An actuator swings a seat arm through 98° to stand a patient up. I need the lever through which it acts, as a pair of identical cheeks.

Use the arm's pivot as datum, with the arm level and running rearward. The arm is 30 × 30 mm steel tube, its underside 15 mm below the pivot, and straight until 117 mm behind it. The actuator's 10 mm pin sits 60.1 mm behind and 60.1 mm below the pivot. Its eye is 14 mm wide and lies between the cheeks.

With the arm swung fully down, the corner of a fixed beam comes to a point 17.5 mm behind and 29 mm below the pivot, measured in the arm's own frame. Stay clear of it.

The pair carries 10 kN, in directions that turn as the arm swings. 400 cheeks a year, used indoors.

The force turns relative to the arm, so each cheek has to be stiff both ways along it. I cut a broad tapered plate from 5 mm S235 by laser and weld it under the tube.

The root runs from 12 to 95 mm behind the pivot, 83 mm in all, and stops before the arm's bend. With 5 kN acting 45 mm below the weld, the root sees 225 N m / 5,755 mm³ = 39 MPa. The long root also spreads the load over the tube's wall.

The front edge is set by the fixed beam. It slopes back from the root, so the beam's corner clears it by about 3 mm with the arm fully down. The hole is 10.2 mm for the pin, with 10 mm of steel below it. Bearing pressure is 5,000 / 50 = 100 MPa, which plain plate carries. The two lower corners have 14 mm radii.

CAD program (build123d, mm):

```python
"""Seat lever."""

from math import cos, radians, sin
from build123d import *

PLATE = 5
PIN_PLAY = 0.2
SEAT_X = 85
SEAT_Z = 555
SEAT_SWING = 90
SEAT_LEVER = 85
SEAT_EYE = (SEAT_X + SEAT_LEVER * sin(radians(SEAT_SWING / 2)), SEAT_Z - SEAT_LEVER * cos(radians(SEAT_SWING / 2)))
CUT = Mode.SUBTRACT


def outline(*corners):
    """A polygon whose corners (x, y, radius) are rounded."""
    with BuildSketch() as shape:
        with BuildLine():
            Polyline(*[c[:2] for c in corners], close=True)
        make_face()
        for x, y, *radius in corners:
            if radius:
                fillet(shape.vertices().sort_by_distance((x, y, 0))[0], radius[0])
    return shape.sketch


def punch(points, d):
    with Locations(*points):
        Circle(d / 2, mode=CUT)


x, z = SEAT_EYE[0] - SEAT_X, SEAT_EYE[1] - SEAT_Z
with BuildPart() as piece:
    with BuildSketch():
        add(outline((12, -15), (x - 10, z - 15, 14), (x + 15, z - 15, 14), (x + 35, -15)))
        punch([(x, z)], 10 + PIN_PLAY)
    extrude(amount=PLATE / 2, both=True)

result = piece.part
```
